Beneath a robotic mower, one plate closes the height guide of the cutters and holds its lower end. Datum: the lift screw's axis and the underside of the plastic floor; "behind" is toward the tail.

The screw's 6 mm journal ends at floor level, and its shoulder rests 8 mm above. A rubber gaiter keeps grass off the thread; its 14 mm cuff is stretched over the top 4 mm of the boss under that shoulder, which must stay free all round. Two 8 mm guide rods at x = ±19, 13 mm behind, also end at floor level; the sliding unit must stop 7 mm above it. The floor offers two holes for 3.9 mm screws at x = ±14, 44 mm behind, and two 4.1 mm locating holes at x = 0, 41 and 70 mm behind. Under the floor the room is free back to 120 mm.

Blades rise past on both sides, reaching 64.3 mm round x = ±66, 43 mm ahead.

If the user forces the knob with 1 N m, the screw pushes down with 450 N. Wet grass. 20,000 a year.

The thrust acts 44 mm ahead of the screws, so this is a lever before it is a cover. I want a stiff, precise casting: zinc, die-cast.

The plate runs on to 76 mm behind the lift screw, 32 mm past its own screws. Pressing up on the floor there, it loads them with 450 × 76 / 32 = 1,070 N together. Ending 10 mm behind them, it would load them with 2,430 N.

It is 4 mm thick with four ribs 8 mm deep underneath. At the screws, 450 N × 44 mm on a section modulus of about 320 mm³, less the two screw holes, gives 62 MPa.

On top, a boss at 8 mm bears the screw's shoulder, and two at 7 mm hold the rods and stop the carriage. Two short ribs tie them together. Two pegs fit the locating holes, so the rods stand where the upper seats expect them.

The front flanks are cut back to 67.4 mm round each rotor, 3 mm clear of the blades.

CAD program (FreeCAD, mm):

```python
"""Foot plate. Closes the height guide from below, located in the plastic floor by two pegs. Its ribs and its long tail bear the screw's thrust, 450 N for each N m, when the knob is forced against a stop.
Drawn in the mower's own axes: the lift screw's axis stands at x = 0, y = -54, the floor's underside lies at z = 64, and +y is toward the tail."""

import math
import FreeCAD as App
import Part
from FreeCAD import Vector

SIDES = (-1, 1)
CLEAR = 4.3
TUB_WALL = 4
FLOOR_Z = 64
ROTOR_X = 66
ROTOR_Y = -97
SWEEP_R = 67.4  # the blades' reach, with 3 mm to spare
OVERRUN = 1
SCREW_Y = -54
JOURNAL_D = 6
ROD_X = 19
ROD_Y = -41
ROD_D = 8
ROD_SEAT = 7
ROD_HOLE = 8.15
SLEEVE_Z = 72
NUT_D = 15
ROD_STOP_Z = SLEEVE_Z - OVERRUN
FOOT_SCREWS, FOOT_TAIL, FOOT_RIB, FOOT_PEGS, FOOT_PEG_D = [(s * 14, -10) for s in SIDES], 22, 8, (-13, 16), 4
GAITER_CUFF = 4


def slope(degrees):
    return math.tan(math.radians(degrees))


def both(half):
    """A half outline from front to rear, and its mirror image back again."""
    return [*half, *((-x, *rest) for x, *rest in half[::-1])]


def bar(a, b, width):
    """The outline of a rib or lug from a to b, with round ends."""
    a, b = Vector(*a), Vector(*b)
    u = (b - a).normalize() * (width / 2)
    n = Vector(-u.y, u.x, 0)
    return [(p.x, p.y, 0.45 * width) for p in (a - u - n, b + u - n, b + u + n, a - u + n)]


def outline(corners, grow=0, z=0):
    """A wire through corners x, y, radius, listed anticlockwise, moved outward by grow."""
    spots, arcs = [Vector(x, y, z) for x, y, _ in corners], []
    for i, p in enumerate(spots):
        u, v = (p - spots[i - 1]).normalize(), (spots[(i + 1) % len(spots)] - p).normalize()
        a, b, r = Vector(u.y, -u.x, 0), Vector(v.y, -v.x, 0), math.copysign(corners[i][2], u.cross(v).z)
        centre = p - (a + b) * (r / (1 + a.dot(b)))
        arcs.append([centre + n * (r + grow) for n in (a, (a + b).normalize(), b)])
    edges = []
    for i, arc in enumerate(arcs):
        edges.append(Part.Arc(*arc).toShape())
        edges.append(Part.LineSegment(arc[2], arcs[(i + 1) % len(arcs)][0]).toShape())
    return Part.Wire(edges)


def block(corners, z0, z1, draft=1):
    """An outline at z0, drawn to z1; it narrows on the way by the draft."""
    return Part.makeLoft([outline(corners, 0, z0), outline(corners, -abs(z1 - z0) * slope(draft), z1)], True, True)


def rib(a, b, tip, root, thick=2):
    """A rib that is so thick at its tip."""
    return block(bar(a, b, thick), tip, root, draft=-0.6)


def peg(x, y, d, tip, root, draft=1):
    """A round boss or core pin along z; d is its size at the tip."""
    height = abs(root - tip)
    r_tip, r_root = d / 2, d / 2 + height * slope(draft)
    if tip < root:
        return Part.makeCone(r_tip, r_root, height, Vector(x, y, tip))
    return Part.makeCone(r_root, r_tip, height, Vector(x, y, root))


def turned(*profile):
    """A profile of radius, z revolved about z."""
    points = [Vector(r, 0, z) for r, z in profile]
    return Part.Face(Part.makePolygon(points + points[:1])).revolve(Vector(0, 0, 0), Vector(0, 0, 1), 360)


under = FLOOR_Z - TUB_WALL
plate = block(both([(7, SCREW_Y - 9, 7), (26, ROD_Y - 3, 7), (24, FOOT_TAIL, 4)]), FLOOR_Z, under, draft=2)
plate = plate.fuse([block(bar((s * x, y), (s * x, FOOT_TAIL - 4), 2.4), under - FOOT_RIB, under + 1, draft=-1.5)
                    for x, y in ((7, SCREW_Y), (21, ROD_Y + 1)) for s in SIDES]).removeSplitter()

# the rod bosses' seams face the rotors, where the blades' sweep cuts them away
bosses = [peg(s * ROD_X, ROD_Y, ROD_D + 4.6, ROD_STOP_Z, FLOOR_Z - 1).rotated(Vector(s * ROD_X, ROD_Y, 0), Vector(0, 0, 1), s * 40 - 90)
          for s in SIDES]
bosses.append(peg(0, SCREW_Y, NUT_D, SLEEVE_Z, FLOOR_Z - 1))
plate = plate.fuse(bosses).removeSplitter()

ribs = [rib((s * (ROD_X - 4), ROD_Y - 2.5), (s * 5, SCREW_Y + 3), SLEEVE_Z - GAITER_CUFF, FLOOR_Z - 1) for s in SIDES]
pegs = [peg(0, y, FOOT_PEG_D - 0.2, FLOOR_Z + 3, FLOOR_Z - 1, 3) for y in FOOT_PEGS]
plate = plate.fuse(ribs + pegs).removeSplitter()

holes = [peg(s * ROD_X, ROD_Y, ROD_HOLE - 0.05, ROD_STOP_Z - ROD_SEAT, ROD_STOP_Z) for s in SIDES]
holes.append(peg(0, SCREW_Y, JOURNAL_D + 0.1, FLOOR_Z - 1, SLEEVE_Z, 0.8))
holes += [peg(x, y, CLEAR, FLOOR_Z, under, 1.5) for x, y in FOOT_SCREWS]
plate = plate.cut(holes).removeSplitter()

sweep = turned((0, -15), (SWEEP_R + 0.3, -15), (SWEEP_R, 0), (SWEEP_R + 0.3, 15), (0, 15))
plate = plate.cut([sweep.translated(Vector(s * ROTOR_X, ROTOR_Y, FLOOR_Z)) for s in SIDES]).removeSplitter()

result = plate
Part.show(result)
```
